- Seals the hinged rear door of a diving housing at 30 m, in sea water, through many openings.
- Sits in a groove in the door, 1.5 mm wide and 1.2 deep. The groove's centre line is a rounded rectangle, 65.5 × 46.5 mm with 6.35 corners. No glue; the user can replace it.
- Seals on a flat step in the body, parallel to the door's face and 2.5 mm from it when shut. The step runs from 0.95 mm inside the centre line to 1.2 outside. Inside it is the housing's opening, into which a lip on the door reaches all round: 1.4 mm thick, 3.6 high from the door's face, with its outer face 1.2 mm inside the centre line.
- The door swings on an axis in the plane of its face, 5.35 mm below the lower centre line.
- Hinge, latch and door can give way by up to 0.65 mm on one side.
- A hand latch closes it: the whole ring may push back with 80 N at most.
- Yearly need: 200,000.

The give of 0.65 mm rules out a thin, hard ring: it needs a large squeeze at a low force. I use silicone of 20 Shore A and make it tall, 4.8 mm in all, with 3.6 standing out of the groove. The step is 2.5 mm away, so the squeeze is 1.1 mm. I estimate the push at about 70 N, to be measured.

The foot is 1.8 mm wide for the 1.5 groove. The pinch holds it all round, and lifts the ring by about 0.2 mm. With the full give, some 0.65 mm of squeeze remains.

At 30 m the water presses on the outer flank with 0.3 MPa, about 0.75 N per mm of ring. The push of 70 N gives only 0.33 N per mm at the tip, so friction alone may not keep the ring in place. The door's lip backs it up, 0.3 mm inside the foot and, before the squeeze, about 1 mm inside the tip. The step ends 0.25 mm from the lip, so the tip, 0.9 mm wide, stays on the step even when pushed against the lip.

Near the hinge the tip swings outward as the door shuts, and first touches 0.6 to 0.7 mm further in than it ends. So the section tapers by 10° on the inner flank and only 4° on the outer. This moves the tip outward, and it lands on the step, not in the opening.

It is compression moulded and parted at the top of the foot, which keeps flash off both sealing faces.

The model, in OpenSCAD:

```openscad
/*
Gasket, as it lies in the shut housing but not yet squeezed: x right, y back, z up.

The origin is the middle of the front face of the camera inside. The door's face is at y = 26.5 (rim_y), and the ring's tip points to -y.
*/

$fn = 96;

cam_w = 59;
cam_h = 40;
corner = 3.1;
rim_y = 26.5;
// 20 Shore A, so that its push bows the door little and it follows what hinge and hook give
gasket_off = 3.25;
gasket_w = 1.8;
gasket_h = 4.8;
// lean of its flanks: the tip lies outward, and lands on the seat as the door swings in
gasket_outer = 4;
gasket_inner = 10;
channel_depth = 1.2;
edge_r = 0.5;
eps = 0.01;

// Section of the ring: x from the corner's axis outward, y back.
module section() {
    lip = gasket_h - channel_depth;
    outer = corner + gasket_off + gasket_w / 2;
    inner = corner + gasket_off - gasket_w / 2;

    offset(r = edge_r)
        offset(delta = -edge_r)
            polygon([
                [inner, rim_y + channel_depth],
                [inner, rim_y],
                [inner + lip * tan(gasket_inner), rim_y - lip],
                [outer - lip * tan(gasket_outer), rim_y - lip],
                [outer, rim_y],
                [outer, rim_y + channel_depth]
            ]);
}

// One corner, with its axis at [x, y], and the straight side that leads to it.
module corner_and_side(x, y) {
    translate([x, y, 0]) {
        rotate_extrude(angle = 90)
            section();
        translate([0, eps, 0])
            rotate([90, 0, 0])
                linear_extrude(height = 2 * (y + eps))
                    section();
    }
}

module gasket() {
    x = cam_w / 2 - corner;
    z = cam_h / 2 - corner;

    rotate([-90, 0, 0])
        for (turn = [0, 180]) {
            rotate(turn) corner_and_side(x, z);
            rotate(turn + 90) corner_and_side(z, x);
        }
}

gasket();
```
